A cutting machine's rail comes apart into two lengths for transport. One tie on each side must hold the lengths together end to end.

Datum: the joint, the middle of the side slot, and the rail's flat side face.

- Both lengths have a slot along the side, 6.5 mm at the mouth, that takes M6 nuts anywhere along it.
- Dowels inside the rail keep the ends level, and a bracket stands under the joint. The tie keeps the ends closed and in line while a carriage crosses with up to 1870 N on one side.
- A stop post on the carriage passes 12 mm off the rail's face. Roller rims pass 30 mm above the slot's middle. The heads of the rollers' bolts hang lower, to 17 mm above it, and pass at least 13 mm off the rail's face. The rail's underside is 39 mm below it.
- Sparks and grinding dust; hands touch it at every move.
- 1600 a year.

The bracket and dowels carry the load across the joint, so this piece only ties and straightens. A flat bar does that: 580 x 40 x 6, laser cut from 304 stainless, which needs no paint that spatter could burn.

Thickness is set by the stop post. With a button head of 3.3 the stack stands 9.3 off the rail, which leaves 2.7 of the 12. The 40 height reaches 20 above the slot, 10 short of the roller rims. That is 3 higher than the lowest bolt heads, but they pass 13 off the rail, 7 clear of the plate's outer face.

Three M6 screws hold each rail, at 47.5, 142.5 and 237.5 from the joint. The 190 between the outer two gives the plate a long lever to keep the lengths in line. The 6.6 holes leave the dowels to set the position.

Corners have a 3 mm radius. Laser cutting leaves the edges of both faces sharp, which can cut the hands that fit it, so both faces are deburred all round, with the edges broken by 0.2, those of the holes too. It is not as strong in bending as the rail, which is why it depends on the bracket below.

The part in CadQuery (millimetres):

```python
"""Fishplate."""

import cadquery as cq

CLEARANCE = {3: 3.4, 4: 4.5, 5: 5.5, 6: 6.6, 8: 9}
FISH_L, FISH_H, FISH_T, FISH_PITCH = 580, 40, 6, 95
FISH_X = [(k - 2.5) * FISH_PITCH for k in range(6)]
EDGE_BREAK = 0.2  # both faces are deburred after laser cutting

plate = (
    cq.Workplane("XY")
    .box(FISH_L, FISH_H, FISH_T, centered=(True, True, False))
    .edges("|Z")
    .fillet(3)
    .faces(">Z")
    .workplane(origin=(0, 0, FISH_T))
    .pushPoints([(x, 0) for x in FISH_X])
    .hole(CLEARANCE[6])
    .faces("|Z")
    .edges()
    .chamfer(EDGE_BREAK)
)

result = plate
```
